Electricians mark the channel number on this label, which sits in the front of a relay and can be prised out and replaced. Its pocket is 20.2 × 7.2 mm and 1.0 mm deep. Taking the pocket's floor as zero and its centre as x 0, two slots go through the floor, each 3.4 mm long and reaching from x 6.0 to 7.5 on either side. Their outer edges end 4.8 mm below the floor, where something can catch. Potting gel lies 8.5 mm below. A blade goes in at a notch along one long edge. We'd make 100,000 a year.

It has to snap in and still give way to a blade, so it is PA6 V0, which bends well, moulded in one piece with its two legs.

The plate is 20 × 7 × 1 mm, flush with the front and with 0.1 mm of play all round. The legs are 3 mm wide and 0.8 mm thick. Each has a 0.5 mm barb whose catching face is 5 mm down, 0.2 mm below the slot's edge. That face is square, so prising the label out may spoil the barbs; a new label then goes in.

On the way in the barb must give about 0.4 mm. Over 5 mm of leg that strains the root by 1.5 × 0.8 × 0.4 / 5² = 1.9 %, which PA6 bears. The slot leaves 0.6 mm inside the leg for this. The leg's end is tapered to lead in, and at 6.2 mm it stays clear of the gel.

The model, in OpenSCAD:

```openscad
// Tag.

$fn = 96;

WALL = 1.2;
PLAY = 0.1;
TAG_W = 20;
TAG_H = 7;
TAG_T = 1;
TAG_LEG = [0.8, 3];
TAG_LEG_X = 7;
TAG_LEG_L = 5;
TAG_BARB = 0.5;
eps = 0.01;

// snap legs
module leg() {
    translate([TAG_LEG_X + TAG_LEG[0] / 2, 0, -TAG_LEG_L])
        rotate([90, 0, 0])
            linear_extrude(TAG_LEG[1], center = true)
                polygon([
                    [0, TAG_LEG_L + eps],
                    [-TAG_LEG[0], TAG_LEG_L + eps],
                    [-TAG_LEG[0], -WALL],
                    [-PLAY, -WALL],
                    [TAG_BARB, -TAG_BARB / 2],
                    [TAG_BARB, 0],
                    [0, 0]
                ]);
}

module tag() {
    union() {
        translate([-TAG_W / 2, -TAG_H / 2, 0])
            cube([TAG_W, TAG_H, TAG_T]);
        leg();
        mirror([1, 0, 0]) leg();
    }
}

tag();
```
